A helicopter's spray arm folds back by hand, and this is the fixed half of its hinge. Take as datum the point on the tube's axis midway between two clamps, each 18 mm wide. The inner clamp lies 20 mm inboard and has M4 screws 18 mm before and behind the axis; this part hangs from its flat underside. The arm's clamp lies 20 mm outboard, with a 48 mm wide block under it that should come to rest against this part when the arm is spread. The swinging leaf, 1 mm below, turns on an 8 mm bolt 50 mm behind the axis and 34 mm inboard. It has dimples for an M6 ball plunger 20 mm from that bolt, and a finger that needs a stop 32 mm from it. The worst pull is 30 N at the nozzle, 373 mm out from the bolt. 600 a year, left and right alike.

Clamp, pivot, detent and both stops can all lie in one plane, so the part is a flat plate, cut by laser from 5 mm 6061. Flat also means that the same piece, turned over, serves the other side.

Its outboard edge lies 11 mm beyond the datum, just where the arm's block arrives, so the edge itself is the stop when the arm is spread. A forward pull of 30 N gives 11.2 N m, or roughly 220 N at 50 mm from the pivot, spread over about 43 mm of edge.

The pivot hole is reamed to 8 mm, since play there is magnified at the nozzle. Behind it an M6 thread takes the plunger; 5 mm of plate gives it five turns. An M4 thread 32 mm inboard of the pivot takes a screw as the folded stop. A window inboard of the clamp removes about 24 g.

The model, in build123d:

```python
"""Joint plate. The fixed leaf of the folding joint: x to the rear, y inboard. Its end stops the arm when spread."""

from build123d import *

CUT = Mode.SUBTRACT
CLEAR = {3: 3.4, 4: 4.5, 5: 5.5, 6: 6.6}
JOINT_T = 5
CLAMP_SCREW = 18
JOINT_CLAMPS = (-20, 20)
FOLD_PIVOT = (50, 34)
FOLD_DETENT = 20
FOLD_STOP = 32
PLATE_END = JOINT_CLAMPS[0] + 9


def polygon(corners):
    """A face from corners (u, v) or (u, v, radius)."""
    face = Face(Wire.make_polygon([c[:2] for c in corners]))
    face = face if face.normal_at().Z > 0 else Face(Wire.make_polygon([c[:2] for c in corners[::-1]]))
    for u, v, radius in (c for c in corners if len(c) > 2):
        face = face.fillet_2d(radius, [face.vertices().sort_by_distance((u, v, 0))[0]])
    return face


def outline(corners, mode=Mode.ADD):
    add(polygon(corners), mode=mode)


def pierce(points, d):
    """Round holes in a sketch."""
    add([Face(Wire.make_circle(d / 2, Plane((u, v, 0)))) for u, v in points], mode=CUT)


x, y = FOLD_PIVOT
with BuildPart() as plate:
    with BuildSketch():
        outline([(-26, PLATE_END, 2), (22, PLATE_END, 2), (34, 8, 8), (84, 18, 6), (78, 84, 8), (-26, 84, 8)])
        outline([(-16, 36, 6), (26, 36, 6), (36, 74, 6), (-16, 74, 6)], CUT)
        pierce([(side * CLAMP_SCREW, JOINT_CLAMPS[1]) for side in (-1, 1)], CLEAR[4])
        for point, d in ((FOLD_PIVOT, 8), ((x + FOLD_DETENT, y), 6), ((x, y + FOLD_STOP), 4)):
            pierce([point], d)
    extrude(amount=JOINT_T)

result = plate.part
```
